We need a gear that idles on the output shaft of a small robot gearbox and links two gears on a parallel pin, 11.25 mm away. Between them the two meshes must slow the drive 6.15:1.

From the joint plane, inboard positive: the driving pinion (9 teeth, module 0.5, profile shift 0.45) spans −1.75 to 2.5 mm. The driven wheel (20 teeth, module 0.65, shift 0.5) spans 3.15 to 4.5 mm and reaches 7.5 mm from the pin. Crown teeth on the pin come up to −1.75 mm. The shaft is 5.4 mm and its collar starts at 4.9 mm. A fixed boss, 7.7 mm across, surrounds the shaft and ends at −0.55 mm. The housing wall is 9.9 mm from the shaft's axis.

The shaft is pushed in last, from the inboard side, so the gear must already sit in line. When the wheel is held, the driven wheel's teeth take 8.1 N. It runs greased; 6,000 a year.

At 11.25 mm centres, module 0.5 gives 45 teeth in the first mesh, so the 9-tooth pinion meets 36. The second mesh then needs 13 teeth to 20 for 6.15:1. Both sets are moulded as one piece in acetal, which runs loose on the shaft without a bush.

The 13 teeth also leave room for the bore. Their root radius is 3.64 mm, so 0.84 mm of wall stays round the 5.6 mm hole; with 10 teeth of the same form the root would lie inside it. At 8.1 N on a 1.35 mm face and a form factor of 0.27, the root sees about 34 MPa, against 65 MPa.

The wheel is 2 mm thick and ends at 1 mm, well clear of the driven wheel that overlaps it. A recess 0.6 mm deep in its back goes over the fixed boss and holds the gear roughly central until the shaft arrives. A 0.3 mm lead-in at the pinion's end then guides the shaft in.

The model, in CadQuery:

```python
"""Second gear."""

import math
import cadquery as cq

LEAD_IN = 0.3  # chamfer at the mouth of a bore
SHAFT_D = 5.4
SHAFT_BOSS = 7.7
PILOT = 0.6  # how far the case's boss enters the second gear, which it centres until the shaft is in
RUN = 0.2
FINE, COARSE = 0.5, 0.65  # modules; the coarse teeth mesh with the driven wheel: about 34 MPa at the root under 8.1 N
PRESSURE, THINNING, ROOT_ROUND = 20, 0.05, 0.4
SECOND_WHEEL = (36, -0.45, 1.25, 1.2, FINE)
SECOND_PINION = (13, 0.4, 1.0, 1.3, COARSE)
SECOND_Z = (-1.0, 1.0, 4.75)  # wheel from, wheel to, end of its pinion


def polar(r, angle):
    return r * math.cos(angle), r * math.sin(angle)


def gear_outline(teeth, shift, addendum, dedendum, module, z):
    """Involute teeth with round roots at height z; one stands on +x."""
    pitch, alpha = module * teeth / 2, math.radians(PRESSURE)
    base, tip, root = pitch * math.cos(alpha), pitch + module * (addendum + shift), pitch - module * (dedendum - shift)
    foot = root + module * ROOT_ROUND
    start = base if base > foot + 0.02 else foot
    thick = module * (math.pi / 2 + 2 * shift * math.tan(alpha)) - THINNING

    def flank(r, k, s):
        roll = math.acos(min(base / r, 1))
        return polar(r, 2 * math.pi * k / teeth + s * (thick / (2 * pitch) + math.tan(alpha) - alpha - math.tan(roll) + roll))

    middle = (start + tip) / 2
    outline = cq.Workplane("XY", origin=(0, 0, z)).moveTo(*flank(foot, 0, -1))
    for k in range(teeth):
        if start > foot:
            outline = outline.lineTo(*flank(start, k, -1))
        outline = (
            outline.threePointArc(flank(middle, k, -1), flank(tip, k, -1))
            .lineTo(*flank(tip, k, 1))
            .threePointArc(flank(middle, k, 1), flank(start, k, 1))
        )
        if start > foot:
            outline = outline.lineTo(*flank(foot, k, 1))
        outline = outline.threePointArc(flank(root, k + 0.5, 0), flank(foot, k + 1, -1))
    return outline.close()


def make_second_gear():
    """The shaft enters from the pinion's end; the recess in the back goes over the case's boss."""
    back, step, end = SECOND_Z
    seat, bore = SHAFT_BOSS / 2 + RUN, (SHAFT_D + RUN) / 2
    wheel = gear_outline(*SECOND_WHEEL, back).extrude(step - back)
    pinion = gear_outline(*SECOND_PINION, step).extrude(end - step)
    opening = (
        cq.Workplane("XZ")
        .polyline([
            (0, back),
            (seat + LEAD_IN, back),
            (seat, back + PILOT),
            (bore, back + PILOT),
            (bore, end - LEAD_IN),
            (bore + LEAD_IN, end),
            (0, end),
        ])
        .close()
        .revolve(360, (0, 0), (0, 1))
    )
    return wheel.union(pinion).cut(opening)


result = make_second_gear()
```
